- Locks the angle of an action-camera seat between two side plates.
- Datum: the bar's own axis, at mid-width.
- The plates' inner faces are to be held 25 mm apart. Each has a curved slot 3.2 mm wide, through which an M3 screw enters this part's end and reaches 4.7 mm into it.
- Each screw is tightened to 0.5 N m, a pull of about 830 N, and is loosened whenever the angle changes.
- The seat is plastic, 25.1 mm wide and 9.2 mm thick here. This part is pressed through it and moves with it.
- Every gram sits at the nose of an aircraft.
- Used in wet grass.
- 1,000 a year.

The ends have to bear on both flanks of a 3.2 mm slot, and that sets the diameter. At 6 mm, with a 0.3 mm chamfer, each flank gets 1.1 mm of contact. A 5 mm bar would give 0.6 mm.

The length is 25 mm. The screws first squeeze the plastic seat by its extra 0.1 mm; then the plates meet the bar, which takes the rest of the pull. Only the two flanks carry it at each end, about 6.7 mm² together: 830 / 6.7 = 124 MPa, less than half the yield strength of 6061-T6.

It is turned from bright bar and anodised against the wet. In aluminium it weighs 1.5 g; steel would weigh 4.3 g. Metal threads also stand being loosened at every change of angle.

A 2.5 mm core hole runs right through, drilled half-way from each end. The M3 thread is 7 mm deep, more than the 4.7 mm the screw uses, so the screw clamps before it runs out of thread.

The part in build123d (millimetres):

```python
"""Clamp bar."""

from build123d import *

m3 = 3
m3_core = 2.5
bay = 25  # between the side plates
standoff_thread = 7
clamp_d = 6  # wide enough to bear on both flanks of the tilt slot
edge_break = 0.3
d = clamp_d
thread = standoff_thread
bore = bay / 2

with BuildPart() as part:
    Cylinder(d / 2, bay)
    chamfer(part.edges().filter_by(GeomType.CIRCLE), edge_break)
    for hole, depth in ((m3_core, bore), (m3, thread)):
        with Locations((0, 0, (bay - depth) / 2), (0, 0, (depth - bay) / 2)):
            Cylinder(hole / 2, depth, mode=Mode.SUBTRACT)

result = part.part
```
